Covers the equipment bay behind the seat of a care bed and keeps spills off the pumps and electrics below. 20 a year.

- Datum: centreline; rear face of the seat's cross tube (y = 0, toward the head); top of the rear side rails (z = 0). All in mm.
- Cross tube: face from z = 20 to 60, screw pilots at x = ±350, z = 40.
- Side rails: x = 450 to 490 each side, pilots at y = 250 and 490. Higher front rails with end plugs fill the same width up to y = 7.5.
- Rear legs and head tube begin at y = 530. The legs end at z = 0; the head tube lies on them, up to z = 20.
- Seat slats reach out over the lid to y = 87.5, their underside at z = 60.
- The backrest's lever moves through the lid at x = 250. With its pin it is 36 wide, and it reaches y = 248.
- The lid goes in over the finished bay, sliding forward from the head end, while the lever's actuator rod already stands up through its plane.
- Screws: 4.2 mm tapping. No one stands on it.

It carries only spills, so 1 mm aluminium 5052 will do: it resists the wet and folds without cracking. The blank is laser-cut and folded up at both ends.

The front fold rises 52 mm and screws to the cross tube. Liquid that runs down the tube's face could creep in behind the fold, as only two screws, 700 mm apart, press it on, so its top edge gets a bead of silicone once the lid is in. The rear fold is 18 mm high. Between them the sheet widens to 980 mm and lies over both side rails, so a spill runs off outside the bay. These wings start 12 mm behind the cross tube, clear of the plugged front rails. The folded part is 892 mm wide and slips between those rails with 4 mm each side.

The lever needs a slot 56 mm wide, ending at y = 275, 27 mm beyond its reach. It is open through the front fold; otherwise the lid could not slide past the standing rod. The slot is the weak spot, since some liquid can still fall through it. The bare sheet would also leave 10 mm open between its rear fold and the head tube, across the whole bay, 4 by 12 mm at each front corner, and 4 by 5 mm at each rear corner, where the wings stop short of the fold. So a strip of closed-cell foam, 12 by 18 mm and 900 mm long, is pressed into the rear gap after the lid is screwed down, and silicone fills all four corners; at the front it runs up both ends of the fold to meet the bead. Foam and silicone are fitted at assembly, so the model shows the sheet alone. Holes of 5.5 mm let the screws take up welding errors.

The model, in CadQuery:

```python
"""Bay lid. The brief's y = 0 and z = 0 lie at y = 610 and z = 560 here.

Foam in the rear gap, and silicone on the front fold and in the corners, are fitted at assembly and aren't drawn.
"""

import cadquery as cq

TUBE = 40
LEG_X = 470
INNER_X, OUTER_X = LEG_X - TUBE / 2, LEG_X + TUBE / 2
TOP_Z, TOP_H = 620, 60
TOP_END = 615
HEAD_TUBE_H = 20
LEG_TOP = TOP_Z - TOP_H
SEAT_CROSS_Y = (145, 590)
CROSS_HOLE_X = 350
LID_Y, LID_END, LID_SCREW_Y, LID_SLOT = SEAT_CROSS_Y[1] + TUBE / 2, 1130, (860, 1100), (56, 885)  # over the bay; slot for the back lever
SHEET_T = 1
DRIVE_X = 250


def both(half):
    return -half, half


LID_SCREWS = [(x, y) for x in both(LEG_X) for y in LID_SCREW_Y]


def make_bay_lid():  # it sheds what is spilt behind the seat to both sides
    half, (slot_w, slot_end) = INNER_X - 4, LID_SLOT
    r_in, r_out = SHEET_T, 2 * SHEET_T
    back_top, front_top = TOP_Z - 8, LEG_TOP + HEAD_TUBE_H - 2

    sheet = (
        cq.Workplane("YZ")
        .workplane(offset=-half)
        .moveTo(LID_Y, back_top)
        .lineTo(LID_Y, LEG_TOP + r_out)
        .tangentArcPoint((r_out, -r_out))
        .lineTo(LID_END - r_out, LEG_TOP)
        .tangentArcPoint((r_out, r_out))
        .lineTo(LID_END, front_top)
        .lineTo(LID_END - SHEET_T, front_top)
        .lineTo(LID_END - SHEET_T, LEG_TOP + r_out)
        .tangentArcPoint((-r_in, -r_in))
        .lineTo(LID_Y + r_out, LEG_TOP + SHEET_T)
        .tangentArcPoint((-r_in, r_in))
        .lineTo(LID_Y + SHEET_T, back_top)
        .close()
        .extrude(2 * half)
    )
    flat = (
        cq.Workplane("XY", origin=(0, TOP_END + 7, LEG_TOP))
        .box(2 * OUTER_X, LID_END - 5 - (TOP_END + 7), SHEET_T, centered=(True, False, False))
        .edges("|Z")
        .fillet(3)
    )
    slot = (
        cq.Workplane("XY", origin=(DRIVE_X, LID_Y - 20, LEG_TOP))
        .box(slot_w, slot_end - (LID_Y - 20), TOP_H, centered=(True, False, False))
        .edges("|Z")
        .fillet(10)
    )
    screw_holes = (
        cq.Workplane("XY", origin=(0, 0, LEG_TOP))
        .pushPoints(LID_SCREWS)
        .circle(5.5 / 2)
        .extrude(SHEET_T)
    )
    cross_holes = (
        cq.Workplane("XZ", origin=(0, LID_Y, 0))
        .pushPoints([(x, TOP_Z - TUBE / 2) for x in both(CROSS_HOLE_X)])
        .circle(5.5 / 2)
        .extrude(-SHEET_T)
    )
    return sheet.union(flat).cut(slot).cut(screw_holes).cut(cross_holes)


result = make_bay_lid()
```
